Heights in mm, from this piston's underside in the shut position. It takes the closing spring's push in a normally closed actuator, and passes air down to the chambers.
- Cylinder: bore 32.
- O-rings: nitrile, 28 x 1.8 for the cylinder's bore and 4.75 x 1.8 for the cap's.
- Rod below: 7.9 across, with a 2.5 air hole, its flat end at height 1.5. The piston stands on it, unfastened, and the two need not be exactly in line.
- Spring: 24 outside, 17 inside, resting at height 4.4 with 370 to 420 N. It must stay centred.
- Cap above: a boss 16 across with its face at 11.6, and an 8.0 bore up to 18.6 that brings the air, with a lead-in 0.8 deep and 8.9 across at the face. The spring room around it must stay free of air.
- Travel: 1.0 up, ended by the boss, with about 700 N left over at 8.2 bar.
- 8,000 a year, -23 to 65 °C.

Three diameters on one axis do three jobs, so the piece is turned from 6061-T6 bar, with rim and nose cut in one chucking, and anodised.

The rim is 31.9 across and 4.4 thick, with an O-ring groove in its middle. The hub, 16 across, fits inside the spring and centres it. It ends at 10.6, so it meets the boss after 1.0; 700 N on about 124 mm² is under 6 MPa. The nose, 7.9 across, runs on to 17.1 inside the cap's bore and still clears its end when open. Its O-ring keeps air out of the spring room.

A 2.5 bore takes the air through to the rod. The socket below is 8.5 across and 1.5 deep, loose round the rod by 0.3 a side, so neither piston forces the other against its bore. Air escaping at that joint only enters the chamber it was meant for.

CAD program (CadQuery, mm):

```python
"""Upper piston. Its nose takes the air from the cap; its hub centres the spring and ends the travel."""

import cadquery as cq

EDGE = 0.3  # broken edge
PLAY = 0.1  # comes off every sliding shaft
UNION_Z = 23.6
UNION_H = 17.8
CYL_H = 39.5
SKIRT_L = 11
FLOOR = 2.5
UPPER_BORE = 32
ROD_BORE = 8
PISTON_T, AIR_GAP, VENT_GAP = 4.4, 1.5, 2.6
TRAVEL = 1  # up, until the hub meets the cap's boss
AIR_BORE = 2.5
SOCKET_D, SOCKET, HUB_D, NOSE_L = 8.5, 1.5, 16, 6.5  # upper piston
GROOVE_W = 2.4
GROOVE_DEPTH = 1.55
CYL_Z = UNION_Z + UNION_H
CAP_Z = CYL_Z + CYL_H
LOWER_Z = CYL_Z + FLOOR + AIR_GAP
DIVIDER_Z = LOWER_Z + PISTON_T + VENT_GAP
UPPER_Z = DIVIDER_Z + PISTON_T + AIR_GAP
HUB_TOP = CAP_Z - SKIRT_L - TRAVEL - UPPER_Z
NOSE_TOP = HUB_TOP + NOSE_L
ROD_R = (ROD_BORE - PLAY) / 2
RIM_SEAL = PISTON_T / 2  # middles of the O-rings, over their piston's underside
NOSE_SEAL = NOSE_TOP - RIM_SEAL


def seal_groove(bore, z):
    """The groove of an O-ring that runs in this bore."""
    return (
        cq.Workplane("XY", origin=(0, 0, z - GROOVE_W / 2))
        .circle(bore / 2)
        .circle(bore / 2 - GROOVE_DEPTH)
        .extrude(GROOVE_W)
    )


def rim(bore):
    """The outline of the piston's rim for this bore, upward."""
    r = (bore - PLAY) / 2
    return [(r - EDGE, 0), (r, EDGE), (r, PISTON_T - EDGE), (r - EDGE, PISTON_T)]


UPPER_OUTSIDE = [*rim(UPPER_BORE), (HUB_D / 2, PISTON_T), (HUB_D / 2, HUB_TOP - EDGE), (HUB_D / 2 - EDGE, HUB_TOP),
                 (ROD_R, HUB_TOP), (ROD_R, NOSE_TOP - EDGE), (ROD_R - EDGE, NOSE_TOP)]

piston = (
    cq.Workplane("XZ")
    .polyline(UPPER_OUTSIDE + [(AIR_BORE / 2, NOSE_TOP), (AIR_BORE / 2, 0)])
    .close()
    .revolve(360, (0, 0, 0), (0, 1, 0))
)
for bore, z in ((UPPER_BORE, RIM_SEAL), (ROD_BORE, NOSE_SEAL)):
    piston = piston.cut(seal_groove(bore, z))
piston = piston.cut(cq.Workplane("XY").circle(SOCKET_D / 2).extrude(SOCKET))

result = piston
```
